- Joins a mesh debris bag for good to the PP collar with which the owner twists it off a pool cleaner.
- Datum: the collar's top edge, measured downward.
- The collar's bore is 35.75 in radius at 18 down and 35.91 at 2.2 down. There a 45 degree step, 0.45 wide, opens to a wider mouth.
- A suction tube ends 20 down; nothing may touch it.
- The bag's cloth cuff is 67.6 across outside and 0.5 thick, and lies inside the ring.
- Debris must not catch on the way up.
- Load: 0.3 kg of debris. Chlorinated water and sun.
- One per bag, 20,000 a year.

The bag is never taken off its collar, so the ring can be welded in. I mould it in PP, like the collar, since the two must melt together.

It is a plain band 17 mm high. Its bore of 67.6 mm fits the cuff, which is sewn to it, and its outside follows the collar's taper. That leaves nothing for debris to catch on.

With an outside of exactly the size of the collar's bore, the ring would have no play to slip in, and the stitches, which come out on that side, would have no room for their thread. So below the band that is welded, the outside stands 0.1 mm inside the bore, and its lowest 10 mm 0.6 mm inside. The cuff is sewn on there, through the 1.3 mm of wall that remain.

The top edge carries a band that stands 0.35 mm proud of the collar's bore and rests on the 45 degree step. An ultrasonic horn presses on that edge and shears the band 1.2 mm down. The band is 0.85 mm high, so the weld then covers about 2π × 36 × 0.85 = 192 mm², far more than 3 N needs.

Before welding, the foot is 18 mm below the collar's top; afterwards it is 19.2, still 0.8 clear of the tube.

The model, in CadQuery:

```python
"""Cuff ring. The cuff is sewn to it. With the bag tucked down through it, the horn bears on its top edge and shears its band into the collar.
z points up, and the collar's top edge lies at z = 248."""

import math
import cadquery as cq

FINE_DRAFT = 0.6
COLLAR_Z = 216
COLLAR_TOP_Z = 248
COLLAR_R = 37.3
COLLAR_WALL = 1.7
CUFF_R = 33.8
CUFF_FROM_Z = 230
CUFF_RING_TOP_Z = COLLAR_TOP_Z - 1
SHEAR_BITE, SHEAR_DEPTH = 0.35, 1.2  # the shear joint of cuff ring and collar: its interference a side, and how far the weld sinks the ring
SHEAR_Z = CUFF_RING_TOP_Z - SHEAR_DEPTH
RING_PLAY, THREAD_ROOM = 0.1, 0.6  # how far the outside stands inside the collar's bore, a side: below the band, and where the cuff is sewn on
SEWN_TO_Z = CUFF_FROM_Z + 10


def slope(degrees):
    return math.tan(math.radians(degrees))


def collar_bore(z):
    return COLLAR_R - COLLAR_WALL + (z - COLLAR_Z) * slope(FINE_DRAFT)


top, edge = CUFF_RING_TOP_Z, SHEAR_Z + SHEAR_BITE
cuff_ring = (
    cq.Workplane("XZ")
    .polyline([(CUFF_R, CUFF_FROM_Z), (collar_bore(CUFF_FROM_Z) - THREAD_ROOM, CUFF_FROM_Z), (collar_bore(SEWN_TO_Z) - THREAD_ROOM, SEWN_TO_Z),
               (collar_bore(SEWN_TO_Z + 1) - RING_PLAY, SEWN_TO_Z + 1), (collar_bore(edge) - RING_PLAY, edge),
               (collar_bore(edge) + SHEAR_BITE, edge), (collar_bore(top) + SHEAR_BITE, top), (CUFF_R + 0.18, top)])
    .close()
    .revolve(360, (0, 0, 0), (0, 1, 0))
)

result = cuff_ring
```
